The thumb presses this button to work a pipette, and the fingers turn it to set the volume. It sits on a dial; heights are from the dial's shoulder, 0.05 mm above the top of the frame.

- Dial: toothed wheel 15.2 mm across, from 0.8 to 3.0 mm high, with ten open slots 2.2 mm wide.
- A screw head, 4.5 mm across, rises to 3.45 mm in the middle and must not be touched.
- A locking tooth can stand in any slot, out to 7.0 mm from the axis.
- The frame just below is 17.2 mm across, with a recess at one side that admits a fingernail.
- Loads: 45 N from the thumb, 150 N mm from the fingers.
- Lifted off once a year to reach the screw, without tools; it must not drop off in use.
- Wiped with 70% ethanol, removed with the dial before autoclaving.
- Production: 3,000 a year.

Thumb force should reach the dial and not the screw. An internal step therefore rests on the dial's top face, and the crown stays 0.4 mm above the screw head. With 45 N spread over its 13.3 mm span, the 1.4 mm crown sees about 9 MPa and sinks about 0.1 mm.

Five keys, 2.1 mm wide, enter every second slot. They stop 7.1 mm from the axis, so the locking tooth can still rise inside them. The fingers' 150 N mm at about 7.35 mm radius is 20 N, or 4 N a key.

The button is 18 mm across and overhangs the frame by 0.4 mm, which gives the nail an edge at the recess. Three short beads, 0.2 mm high, catch under the dial's teeth. Their sloped flanks let the cap be pulled off.

It is injection moulded in PP, which resists ethanol and gives enough for the beads to snap over the dial year after year.

The model, in FreeCAD:

```python
"""Cap."""

import math
import FreeCAD as App
import Part
from FreeCAD import Vector

DIGITS = 10
DIAL_D = 15.2
DIAL_H = 3
DIAL_UNDER = 0.8
DIAL_SLOT = 2.2
BUTTON_D, BUTTON_H, BUTTON_DOME, BUTTON_WALL = 18, 4, 1.5, 1.4
BEADS, BEAD = (54, 162, 270), 0.2  # under three of the dial's teeth; a nail in the lock's recess lifts the cap

O, Z = Vector(0, 0, 0), Vector(0, 0, 1)

inside, ramp = DIAL_D / 2 + 0.05, BEAD / math.tan(math.radians(30))
profile = Part.makePolygon([
    Vector(inside + 0.1, 0, 0.1),
    Vector(inside, 0, 0.1),
    Vector(inside - BEAD, 0, DIAL_UNDER + 0.08 - ramp),
    Vector(inside, 0, DIAL_UNDER + 0.08),
    Vector(inside + 0.1, 0, DIAL_UNDER + 0.08),
    Vector(inside + 0.1, 0, 0.1),
])
bead = Part.Face(profile).revolve(O, Z, 14)

top = Vector(0, 0, BUTTON_H + BUTTON_DOME)
edge = Vector(BUTTON_D / 2 - 0.1, 0, BUTTON_H)
dome_r = (edge.x**2 + BUTTON_DOME**2) / (2 * BUTTON_DOME)
half = math.asin(edge.x / dome_r) / 2
middle = Vector(dome_r * math.sin(half), 0, top.z - dome_r * (1 - math.cos(half)))
dome = Part.Arc(top, middle, edge).toShape()
rim = Part.makePolygon([
    edge,
    Vector(BUTTON_D / 2, 0, 0),
    Vector(inside, 0, 0),
    Vector(inside, 0, DIAL_H),
    Vector(inside - 1, 0, DIAL_H),
    Vector(inside - 1, 0, DIAL_H + 0.3),
    Vector(0, 0, BUTTON_H + BUTTON_DOME - BUTTON_WALL),
    top,
])
section = Part.Face(Part.Wire([dome] + rim.Edges))
cap = section.revolve(O, Z, 360)
cap = cap.makeFillet(0.8, [e for e in cap.Edges if all(abs(v.Z - BUTTON_H) < 1e-4 for v in e.Vertexes)])

beads = [bead.rotated(O, Z, angle - 7) for angle in BEADS]

key_w, key_h = DIAL_SLOT - 0.1, DIAL_H - DIAL_UNDER - 0.2
key = Part.makeBox(1.1, key_w, key_h, Vector(inside - 1.1 / 2, -key_w / 2, DIAL_H - key_h))
keys = [key.rotated(O, Z, i * 360 / (DIGITS // 2)) for i in range(DIGITS // 2)]  # keys, outside the lock's tooth

result = cap.multiFuse(beads + keys).removeSplitter()
Part.show(result)
```
